Design the cover of a bench air-supply box: top and both sides. The tray has floor, front and back, and along each side a flange 18 mm high, from y -87 to 87.

Datum: centre of the tray's underside; x right, y back, z up. The tray is 267.4 mm wide, 230 deep and 90.8 high, with 18 mm lips along its front and back top edges. Its top corners are notched 3.6 mm, to clear your bends. It has M4 threads in its side flanges at y ±54, z 10, and in the lips at x 0, y ±105. Your top carries a stop button at x 112, y -84, and a start button at x 72, y -84, each with a 16 mm barrel. The stop may be struck with 200 N. A tank drain with a 13 mm hexagon must be reachable through the left side, at y 73, z 26.

A rear fan with a 12.6 cm2 opening blows in. The air must leave past the compressor and valves, between y -80 and 0. Quantity: 50 a year.

One sheet with two bends makes top and sides. For 50 a year it is laser-cut and folded, with no tooling. I use 1.2 mm 5052-H32, which takes a 1.2 mm inside radius. The lid is 270.8 mm wide outside, which leaves 0.5 mm at each side of the tray. A width folded over two bends can be 0.5 mm out, on lid and tray alike, so at worst the two use up that 1 mm. A lid of 270 mm would have only 0.1 mm at each side, and could bind by 0.8 mm. The side screws draw the play in.

The stop button's blow is the only real load. The button sits 23 mm from a side wall, and its collar is 3 mm from the lip that the top rests on, so the thin sheet is well backed.

Both button holes are 16.3 mm, and the six screw holes 4.5 mm. The drain gets a 22 mm window. The tray's side flange covers its lowest 3 mm, and the 19 mm left is still room for a fingertip. Nine slots of 44 x 3.5 mm in each side open 27 cm2 in all, twice the fan's opening.

The part in CadQuery (millimetres):

```python
"""Lid."""

import cadquery as cq

BOX_L, BOX_W, BOX_H, SHEET_T, FOLD_R = 270.8, 230, 92, 1.2, 1.2
FLANGE_W = 18
PANEL_PLAY = 0.3
SCREW_HOLE = 4.5
SIDE_SCREW_Y, SLOT_W, SLOT_L, SLOT_PITCH, SLOTS, SLOTS_Y = 54, 3.5, 44, 6, 9, -40
STOP_AT, START_AT = (112, -84), (72, -84)
TANK_D = 76
TANK_L = 180
TANK_AT = (-24, 73)
DRAIN_DROP, DRAIN_L, DRAIN_WINDOW = 15, 18, 22
FOOT_PLATE = 4
TANK_Z = FOOT_PLATE + TANK_D / 2 - 2
START_BARREL = 16  # barrel thread, major diameter
STOP_D = 16  # threaded body in the hole
UP = (True, True, False)
TANK_DRAIN = (TANK_AT[0] - TANK_L / 2, TANK_AT[1], SHEET_T + TANK_Z - DRAIN_DROP)
SIDE_SEATS = [(y, FLANGE_W / 2 + 1) for y in (-SIDE_SCREW_Y, SIDE_SCREW_Y)]
TOP_SEATS = [(0, side * ((BOX_W - FLANGE_W) / 2 - 1)) for side in (-1, 1)]


def folded(length, width, height):
    """A sheet folded down at both sides, open at the ends and below."""
    inside = (
        cq.Workplane("XY")
        .box(width - 2 * SHEET_T, length, height - SHEET_T, centered=UP)
        .edges("|Y and >Z")
        .fillet(FOLD_R)
    )
    return (
        cq.Workplane("XY")
        .box(width, length, height, centered=UP)
        .edges("|Y and >Z")
        .fillet(FOLD_R + SHEET_T)
        .cut(inside)
    )


lid = folded(BOX_W, BOX_L, BOX_H)

for places, hole in (
    (TOP_SEATS, SCREW_HOLE),
    ([STOP_AT], STOP_D + PANEL_PLAY),
    ([START_AT], START_BARREL + PANEL_PLAY),
):
    lid = lid.cut(
        cq.Workplane("XY", origin=(0, 0, BOX_H))
        .pushPoints(places)
        .circle(hole / 2)
        .extrude(2 * SHEET_T, both=True)
    )

side_holes = cq.Workplane("YZ").pushPoints(SIDE_SEATS).circle(SCREW_HOLE / 2).extrude(BOX_L, both=True)
drain_window = cq.Workplane("YZ", origin=TANK_DRAIN).circle(DRAIN_WINDOW / 2).extrude(-2 * DRAIN_L)
slots = (
    cq.Workplane("YZ", origin=(0, SLOTS_Y, BOX_H / 2))
    .rarray(1.5 * SLOT_PITCH, 1, SLOTS, 1)
    .slot2D(SLOT_L, SLOT_W, 90)  # the fan's air leaves past compressor and valves, with that of the exhausts
    .extrude(BOX_L, both=True)
)

result = lid.cut(side_holes).cut(drain_window).cut(slots)
```
